- Job: foot of a floor-mounted lifting arm; it passes the arm's tilting moment into a concrete floor.
- Datum: centre of the plate, top face.
- Column: round tube, 160 mm outside and 144 inside, stands on the centre.
- Four gussets, 10 mm thick, stand on the diagonals and run from the column out to 290 mm from the centre.
- Load: 5 kN·m of tilt from any side. The arm can't stand by its own weight.
- Floor: may be drilled for anchors up to M20, which are tightened with a socket from above. It may be 5 mm per metre out of level, and the column must stand upright.
- Room: 600 x 600 mm.
- Indoors, with dust and coolant mist.
- 60 a year.

The plate has to hold down 5 kN·m and let the column be levelled. I make it 500 mm square and 20 mm thick, laser-cut from S235, which welds easily to the column and gussets.

Eight 22 mm holes take M20 anchors. They sit in pairs, at 220 and 150 mm from the two centre lines, one on either side of each gusset's toe. That puts the pull next to the stiff part of the foot, yet leaves about 44 mm from hole centre to gusset face for a socket. Tilting over one edge, the worst anchor pulls 5,000,000 × 470 / 783,600 = 3.0 kN.

Four M16 threads, 220 mm out at the middle of each side, take levelling screws. The 20 mm plate gives them full thread and hides a 20 mm set screw. Once levelled, the plate stands on the screws' points, so steel shims must fill the gap beside every anchor, out to the plate's edge, before the anchors are tightened. Without them the anchors would bend the plate, and it would tilt over two neighbouring screws: the worst anchor would then pull 5,000,000 × 417 / 454,700 = 4.6 kN, not 3.0. A 140 mm hole lies inside the tube's bore, clear of its weld. The corners are rounded to 10 mm.

The part in build123d (millimetres):

```python
"""Base plate. z = 0 is its underside; the datum, the top face, is at z = 20."""

import math
from collections import namedtuple
from build123d import *

PITCH = {4: 0.7, 5: 0.8, 6: 1, 8: 1.25, 10: 1.5, 12: 1.75, 16: 2, 20: 2.5}
CLEAR = {4: 4.5, 5: 5.5, 6: 6.6, 8: 9, 10: 11, 12: 13.5, 16: 17.5, 20: 22}
BASE, BASE_T, BASE_VENT = 500, 20, 140
ANCHOR_PITCH, LEVEL_CIRCLE = (440, 300), 440  # an M20 anchor on either side of each gusset's toe; four flush levelling screws
LOW = (Align.CENTER, Align.CENTER, Align.MIN)
Z = Vector(0, 0, 1)


def sin(degrees):
    return math.sin(math.radians(degrees))


def cos(degrees):
    return math.cos(math.radians(degrees))


def tan(degrees):
    return math.tan(math.radians(degrees))


def circle_of(d, count, start=0):
    return [(d / 2 * cos(start + 360 * k / count), d / 2 * sin(start + 360 * k / count)) for k in range(count)]


def corners_of(x, y):
    return [(a * x / 2, b * y / 2) for a in (-1, 1) for b in (-1, 1)]


Drilled = namedtuple("Drilled", "at along d depth pitch blind sink ream", defaults=[False])


def tapped(at, along, d, depth, blind=False, pitch=0):
    return Drilled(tuple(at), tuple(along), d, depth, pitch or PITCH[d], blind, 0)


def drill(holes):
    """Sinks the holes into the part that is being built. A blind thread is drilled three pitches deeper."""
    for hole in holes:
        with Locations(Plane(hole.at, z_dir=hole.along)):
            Cylinder(hole.d / 2, hole.depth, align=LOW, mode=Mode.SUBTRACT)
            if hole.sink:
                Cone(hole.sink / 2, hole.d / 2, (hole.sink - hole.d) / 2, align=LOW, mode=Mode.SUBTRACT)
            if hole.blind:
                core, deep = core_of(hole) / 2, hole.depth + 3 * hole.pitch
                Cylinder(core, deep, align=LOW, mode=Mode.SUBTRACT)
                with Locations((0, 0, deep)):
                    Cone(core, 0, core / tan(59), align=LOW, mode=Mode.SUBTRACT)


def core_of(hole):
    return round(hole.d - (0.2 if hole.ream else hole.pitch) + 0.001, 1)


BASE_HOLES = [tapped((x, y, BASE_T), -Z, 16, BASE_T) for x, y in circle_of(LEVEL_CIRCLE, 4)]

with BuildPart() as plate:
    with BuildSketch():
        RectangleRounded(BASE, BASE, 10)
        Circle(BASE_VENT / 2, mode=Mode.SUBTRACT)
        with Locations(*corners_of(*ANCHOR_PITCH), *corners_of(*ANCHOR_PITCH[::-1])):
            Circle(CLEAR[20] / 2, mode=Mode.SUBTRACT)
    extrude(amount=BASE_T)
    drill(BASE_HOLES)

result = plate.part
```
